The scrap door in a laser cutter's front is locked at the top and has no hinges. Something on its back must hold the lower edge in, while letting the door lift away for emptying. There are two per door, 700 apart.

Datum: the door's back face and its lower edge.
- A fixed frame of 1.5 mm sheet lies against the back face along the sill. Its upper edge is 16 above the door's lower edge.
- The door's weight rests on the sill, not on this part. With the locks open the door's top is first tipped out 2 degrees, to pass the lintel; then the door can rise 12.
- The door goes on by feel, so the part must find its own way behind the frame.
- A tug at the bottom puts 50 N on each.
- 400 a year, in a dusty workshop.

The frame's free edge is all there is to hold on to, so I hang a tongue behind it. The part is a strip of 1.5 mm DC01, 60 wide, with one shallow fold. The upper 30 mm lies flat on the door's back and is welded there. The lower 15 mm leans away from the door by 4 mm.

That lean is the lead-in. At its tip the tongue stands 4 mm off the door, so it slips behind the 1.5 mm frame without aiming, and the gap closes as the door drops. At the frame's edge about 0.6 mm is left, little enough that the door doesn't rattle far, yet enough for its top to tip out: 2 degrees take 16 × tan 2° = 0.56 mm there.

The tongue reaches 7 mm below the frame's edge, and the door can rise 12, so it comes free with room to spare. A 50 N tug at the tip gives 750 N mm on 22.5 mm³, or 33 MPa.

The model, in build123d:

```python
"""Door hook. The origin is the middle of the fold, on the door's back face and 24 above the door's lower edge; y points away from the door, z up."""

import math
from build123d import *

SKIN = 1.5


def spot(axis, u, v, s):
    """The point s along an axis, with u and v on the other two in the order x, y, z."""
    return Vector({"x": (s, u, v), "y": (u, s, v), "z": (u, v, s)}[axis])


def about(size, middle=0):
    return middle - size / 2, middle + size / 2


def folded(axis, rows, t, span=None, radii=None, r=None):
    """Sheet folded along an axis. rows: (u, v) of one face's section, or (u, v, from, to) where the sheet's ends differ from span.
    The metal lies to the left of the rows, or to the right if t is negative. radii: inside radius by row; r, or one thickness, elsewhere."""
    rows = [(*row, *span) if len(row) == 2 else row for row in rows]
    points = [Vector(*row[:2]) for row in rows]
    lift = lambda p, s: spot(axis, p.X, p.Y, s)
    left = lambda way: Vector(-way.Y, way.X)
    ways = [(b - a).normalized() if (b - a).length > 1e-6 else None for a, b in zip(points, points[1:])]
    solids, leg, way = [], [], next(w for w in ways if w is not None)

    def close_leg():
        rim = [lift(p, a) for p, a, _ in leg] + [lift(p, b) for p, _, b in leg[::-1]]
        rim = [p for p, q in zip(rim, rim[1:] + rim[:1]) if (p - q).length > 1e-6]
        solids.append(Solid.extrude(Face(Wire.make_polygon(rim)), lift(left(way) * t, 0)))

    for k, (point, row, onward) in enumerate(zip(points, rows, [*ways, None])):
        turn = 0 if onward is None else math.atan2(way.cross(onward).Z, way.dot(onward))
        if abs(turn) < 1e-6:
            leg.append((point, *row[2:]))
            continue
        hand = math.copysign(1, turn)
        radius = (radii or {}).get(k, r or abs(t)) + (abs(t) if hand * t > 0 else 0)
        setback = radius * math.tan(abs(turn) / 2)
        start = point - way * setback
        leg.append((start, *row[2:]))
        close_leg()
        edge = Face(Wire.make_polygon([lift(start, row[2]), lift(start, row[3]), lift(start + left(way) * t, row[3]), lift(start + left(way) * t, row[2])]))
        pivot = Axis(lift(start + left(way) * hand * radius, 0), lift(way, 0).cross(lift(onward, 0)))
        solids.append(Solid.revolve(edge, math.degrees(abs(turn)), pivot))
        leg, way = [(point + onward * setback, *row[2:])], onward
    close_leg()
    return solids[0].fuse(*solids[1:]).clean() if solids[1:] else solids[0]


with BuildPart() as hook:
    add(folded("x", [(0, 30), (0, 0), (4, -15)], SKIN, about(60)))

result = hook.part
```
